- Long drive shaft that runs inside a tube shaft through a robot's forearm and turns the tool axis.
- Datum z = 0: rear face of the rear bearing. Along the shaft:
  - rear bearing, 12 bore, z = 0 to 8
  - spur gear, 12 bore with a 4 mm keyway, 8 to 26
  - lip seal for 16 mm, 28 to 32
  - two guide bushes of 16 bore, 20 long, centred at 253 and 619
  - front bearing, 12 bore, 839 to 844, then a 1 mm shim
  - bevel gear, 12 bore with a 4 mm keyway, 845 to 863
- The front end locates the shaft; the rear may float.
- The tube's bore is 17.5 between the bushes.
- 4.6 N m rated, 14 N m peak, reversing; 2,050 rpm.
- 300 a year.

This shaft is 866 mm long and thin, so whirling comes first. At 16 mm with 366 mm between the bushes it whirls at about 14,000 rpm, seven times its top speed.

It starts as bright C45 bar. Both ends are turned to 12 mm, the bar is straightened, and the length under seal and bushes is ground to 15.9 so that it runs freely in the 16 bores.

The step at z = 839 and a circlip groove at 863 hold front bearing, shim and bevel gear as one stack. That locates the shaft. The step at 26 stops the spur gear at the rear.

Each gear has a round-ended key seat 4 wide, 14 long and 2.5 deep. There the shaft is weakest: taken as a 9.5 mm core, 14 N m gives 83 MPa in shear. Between the gears, rated torque twists the shaft by 0.44°.

The model, in CadQuery:

```python
"""Inner shaft. Here z counts from the robot's elbow axis; the brief's z = 0, the rear face of the rear bearing, is at z = 93."""

import cadquery as cq

FOREARM = 970
LEAD_IN = 0.5
PRESS = 0.01
EASE = 0.01
LAND = 0.1  # ground off a drawn shaft where a lip seal runs (h11)
KEYS = {12: (4, 4, 2.5), 14: (5, 5, 3), 19: (6, 6, 3.5), 24: (8, 7, 4), 30: (8, 7, 4), 35: (10, 8, 5)}  # DIN 6885: width, height, depth in the shaft
SHAFT_RINGS = {12: (11.5, 1, 15.5), 14: (13.4, 1, 18), 30: (28.6, 1.5, 36)}  # DIN 471: groove, thickness, outside
B6001_WIDTH = 8
B6801_WIDTH = 5
INNER_SEAL_BORE = 16
MITRE_FRONT, MITRE_BACK = 14, 32  # a small mitre gear's faces, from the cone's apex
MOTOR_FACE = 85
LID_T = 16
CASE_FACE = MOTOR_FACE + LID_T
J6_TEETH = 105
TEETH_W = 14
INNER_SHAFT_D = INNER_SEAL_BORE


def cylinder(d, start, end):
    return cq.Workplane("XY", origin=(0, 0, start)).circle(d / 2).extrude(end - start)


def key_shape(d, middle, length):
    """A round-ended key, or its seat, on the +X side of a shaft."""
    width, height, depth = KEYS[d]
    plane = cq.Plane(origin=(d / 2 - depth, 0, middle), xDir=(0, 0, 1), normal=(1, 0, 0))
    return cq.Workplane(plane).slot2D(length, width).extrude(height)


RING_PLAY, SHIM_T = 0.1, 1
TUBE_END = FOREARM - MITRE_BACK - SHIM_T
NOSE_BEARING_AT = TUBE_END - B6801_WIDTH
SHAFT_NOSE = MITRE_FRONT - 3
MITRE_MIDDLE = (MITRE_FRONT + MITRE_BACK) / 2


def circlip_groove(d, at):
    root, thickness, _ = SHAFT_RINGS[d]
    return (
        cq.Workplane("XY", origin=(0, 0, at))
        .circle((d + 1) / 2)
        .circle(root / 2)
        .extrude(thickness + RING_PLAY)
    )


rear = cylinder(12 + PRESS, CASE_FACE - B6001_WIDTH, J6_TEETH + TEETH_W).faces("<Z").edges().chamfer(LEAD_IN)
middle = cylinder(INNER_SHAFT_D - LAND, J6_TEETH + TEETH_W, NOSE_BEARING_AT).edges("%CIRCLE").chamfer(LEAD_IN)
nose = cylinder(12 - EASE, NOSE_BEARING_AT, FOREARM - SHAFT_NOSE).faces(">Z").edges().chamfer(LEAD_IN)

result = (
    middle.union(rear)
    .union(nose)
    .cut(circlip_groove(12, FOREARM - MITRE_FRONT))
    .cut(key_shape(12, CASE_FACE + 9, 14))
    .cut(key_shape(12, FOREARM - MITRE_MIDDLE, 14))
)
```
